- Carries a router's carriage along two shafts, driven by a ball screw; all three run left to right. Origin: middle of its length, shaft plane, top of the carriage's lower plate.
- Shafts at heights 21 and 127 mm. Ball bushes 32 x 80 mm, with circlip grooves 57.8 mm apart inside.
- Screw at height 67. Nut body 28 x 32 mm; flange to the right, 48 high, 40 deep, M5 holes on a 38 mm circle; grease nipple up to 36 mm above the axis.
- At the left end of travel a fixed block, 50 mm high on the screw's axis, reaches to 18.5 mm left of the origin.
- The carriage's plates, 82 mm wide, lie 148 mm apart and must locate without shims.
- A 3 mm switch pin points rearward at height 87.
- Free depth: 25 mm in front, 21 behind.
- Loads: 208 N on the lower shaft, 108 N on the upper, 450 N thrust.
- 800 a year.

Two bushes and a nut have to be parallel without adjustment, so I mill one 6061 block and bore all three seats in one set-up.

The length, 57.8 mm, is the distance between the bushes' circlips, which then hold them without other parts. The height of 148 mm is kept within 0.02 mm because it spaces the carriage's plates. A thickness of 40 mm leaves 4 mm beside the bush bores.

The nut's flange seats 20 mm right of the middle, so its body ends 12 mm left of it, 6.5 mm short of the fixed block. A notch 55 mm high lets that block in. The notch on the flange's side is 10 mm higher, for the grease nipple. Under both notches only 2.5 mm of metal covers the lower bush bore. That is enough: 208 N on the bush's 32 x 57.8 mm press with 0.11 N/mm2. Even a flat strip 2.5 mm thick, held at both edges of the 32 mm bore, would be bent with only 0.11 x 32² / (2 x 2.5²) = 9 N/mm2, and 6061-T6 yields at 240.

Between the bush bores and the plates only 5 mm of metal is left. The M4 threads, 8.3 mm deep, therefore stand 14.5 mm off the middle plane, where the bores curve away. Two 4 mm dowels in each end place the plates.

The model, in build123d:

```python
"""Saddle."""

from build123d import *

RIGHT, LEFT, REAR, FRONT, UP, DOWN = (1, 0, 0), (-1, 0, 0), (0, 1, 0), (0, -1, 0), (0, 0, 1), (0, 0, -1)
GANTRY_Y = 435
Y_SHAFT_X = 170
Y_SCREW_Z = 55
Y_BUSH_D = 32
Y_BUSH_SPAN = 61
BUSH_GROOVE = 1.6
BLOCK_W = 48
CROSS_W = 80
Y_DOG_Z = 41
BLOCK_L = Y_BUSH_SPAN - 2 * BUSH_GROOVE
HEAD_X = 113
X_SCREW_Y, X_SCREW_Z = 508, 275
X_SHAFT_ZS = (229, 335)
X_BUSH_D = Y_BUSH_D
SADDLE_L = BLOCK_L
SADDLE_T, SADDLE_GAP, SADDLE_GAP_R, SADDLE_NUT_X = 40, 55, 3, 20
SADDLE_SCREW_PITCH = (46, 29)
SADDLE_DOWEL = (13, 14.5)
NIPPLE_ROOM = 10
X_DOG_Z = 295
CARRIAGE_Z = 198
CARRIAGE_TOP = 368
TOP_T, BOTTOM_T = 12, 10
TONGUE_T = 9
Z_SCREW_Y = 449
Z_REGISTER = 2
SLIDE_H = 56
SLIDE_Z = 251
SLIDE_REAR = 463
SLIDE_POCKET_H = 14
Z_DOG_X = -23
NUT_D = 28
NUT_BODY_L = 32
NUT_FLANGE_T = 10
NUT_CIRCLE = 38
FIXED_W = 6
RETAINER_T = 3
DOG_D = 3
DOG_SEAT = 5
CUP_H = 2 * FIXED_W - Z_REGISTER + RETAINER_T
FLOOR_Z, CEILING_Z = CARRIAGE_Z + BOTTOM_T, CARRIAGE_TOP - TOP_T
SADDLE_GAP_Z = X_SCREW_Z - FLOOR_Z - SADDLE_GAP / 2
PITCH = {2: 0.4, 3: 0.5, 4: 0.7, 5: 0.8, 6: 1, 8: 1.25}
CORE = {2: 1.6, 3: 2.5, 4: 3.3, 5: 4.2, 6: 5, 8: 6.8}
DOWEL_D = 4
DOWEL_L = 12
DOWEL_DRILL = 3.8
SIDES = (-1, 1)
ON = (Align.CENTER, Align.CENTER, Align.MIN)
UNDER = (Align.CENTER, Align.CENTER, Align.MAX)
FLIP = Rot(180, 0, 0)


def frame(origin, x_dir, z_dir):
    return Plane(origin, x_dir, z_dir).location


def facing(way, points):
    """Places on a face that looks that way."""
    return [Plane(p, z_dir=way).location for p in points]


def grid(a, b):
    return [(i * a / 2, j * b / 2) for i in SIDES for j in SIDES]


def around(place, circle, start=45):
    """Four places on a bolt circle."""
    return [place * Rot(0, 0, start + 90 * k) * Pos(circle / 2, 0, 0) for k in range(4)]


def sunk(places, depth):
    return [p * Pos(0, 0, -depth) for p in places]


def behind(places, depth):
    """The far ends of through holes, looking the other way."""
    return [p * FLIP for p in sunk(places, depth)]


def on(piece_at, places):
    """Places in the coordinates of the piece that stands at piece_at."""
    return [piece_at.inverse() * p for p in places]


HOUSING_AT = Pos(0, GANTRY_Y - CROSS_W / 2 + NUT_BODY_L / 2, Y_SCREW_Z)
SADDLE_AT = Pos(HEAD_X, X_SCREW_Y, FLOOR_Z)
TOP_AT, BOTTOM_AT, SPACER_AT, SLIDE_AT, CUP_AT = [Pos(HEAD_X, Z_SCREW_Y, z) for z in (CEILING_Z, CARRIAGE_Z, CARRIAGE_TOP, SLIDE_Z, CEILING_Z - CUP_H)]
NUTS = [frame((HEAD_X + SADDLE_NUT_X, X_SCREW_Y, X_SCREW_Z), UP, LEFT), HOUSING_AT * frame((0, NUT_BODY_L / 2, 0), RIGHT, FRONT),
        SLIDE_AT * frame((0, 0, SLIDE_POCKET_H - SLIDE_H / 2), FRONT, UP)]
X_BUSHES = facing(RIGHT, [(HEAD_X, X_SCREW_Y, z) for z in X_SHAFT_ZS])  # their middles
DOGS = [*facing(REAR, [(HEAD_X, X_SCREW_Y + SADDLE_T / 2, X_DOG_Z)]), *facing(LEFT, [(-Y_SHAFT_X - BLOCK_W / 2, GANTRY_Y, Y_DOG_Z)]),
        *facing(REAR, [(HEAD_X + Z_DOG_X, SLIDE_REAR, SLIDE_Z)])]
NUT_SCREWS = [p for n in behind(NUTS, NUT_FLANGE_T) for p in around(n, NUT_CIRCLE)]
SADDLE_SCREWS = [p for way, z in ((DOWN, CARRIAGE_Z), (UP, CEILING_Z + TONGUE_T)) for p in facing(way, [(HEAD_X + x, X_SCREW_Y + y, z) for x, y in grid(*SADDLE_SCREW_PITCH)])]
SADDLE_THREADS = sunk(SADDLE_SCREWS[:4], BOTTOM_T) + sunk(SADDLE_SCREWS[4:], TONGUE_T)
SADDLE_DOWELS = [SADDLE_AT * end * Rot(0, 0, turn) * Pos(SADDLE_DOWEL) for end in (FLIP, Pos(0, 0, CEILING_Z - FLOOR_Z)) for turn in (0, 180)]


def bore(d, depth, places):
    with Locations(*places):
        Cylinder(d / 2, depth, align=UNDER, mode=Mode.SUBTRACT)


def seat(d, depth, places, lead=0.5):
    """A bore with a lead-in."""
    bore(d, depth, places)
    with Locations(*places):
        Cone(d / 2, d / 2 + lead, lead, align=UNDER, mode=Mode.SUBTRACT)


def drilled(d, depth, places):
    """A blind hole that ends in the drill's point."""
    bore(d, depth, places)
    with Locations(*behind(places, depth)):
        Cone(d / 2, 0, 0.3 * d, align=ON, mode=Mode.SUBTRACT)


def tapped(m, depth, places):
    drilled(CORE[m], depth + 2 * PITCH[m], places)
    bore(m, depth, places)


def dowelled(places, d=DOWEL_D):
    """Blind holes, reamed H7."""
    drilled(DOWEL_DRILL, DOWEL_L / 2 + 2, places)
    seat(d, DOWEL_L / 2 + 1, places, 0.3)


def ball_nut_seat(piece_at, axis, depth):
    seat(NUT_D, depth, on(piece_at, [NUTS[axis] * FLIP]))  # DIN 69051 nut 16, H7
    tapped(5, 11.5, on(piece_at, sunk(NUT_SCREWS[4 * axis:4 * axis + 4], NUT_FLANGE_T)))


with BuildPart() as saddle:
    with BuildSketch(Plane.XZ):
        Rectangle(SADDLE_L, CEILING_Z - FLOOR_Z, align=(Align.CENTER, Align.MIN))
        with Locations((SADDLE_NUT_X - NUT_BODY_L, SADDLE_GAP_Z)):  # lets the fixed block in
            RectangleRounded(SADDLE_L, SADDLE_GAP, SADDLE_GAP_R, align=(Align.MAX, Align.MIN), mode=Mode.SUBTRACT)
        with Locations((SADDLE_NUT_X, SADDLE_GAP_Z)):  # takes the nut's flange and its nipple
            RectangleRounded(SADDLE_L, SADDLE_GAP + NIPPLE_ROOM, SADDLE_GAP_R, align=(Align.MIN, Align.MIN), mode=Mode.SUBTRACT)
    extrude(amount=SADDLE_T / 2, both=True)
    seat(X_BUSH_D, SADDLE_L, on(SADDLE_AT, sunk(X_BUSHES, -SADDLE_L / 2)))  # LM20, H7
    ball_nut_seat(SADDLE_AT, 0, NUT_BODY_L)
    tapped(4, 8.3, on(SADDLE_AT, SADDLE_THREADS))
    dowelled(on(SADDLE_AT, SADDLE_DOWELS))
    drilled(DOG_D, DOG_SEAT + 0.5, on(SADDLE_AT, [DOGS[0]]))

result = saddle.part
```
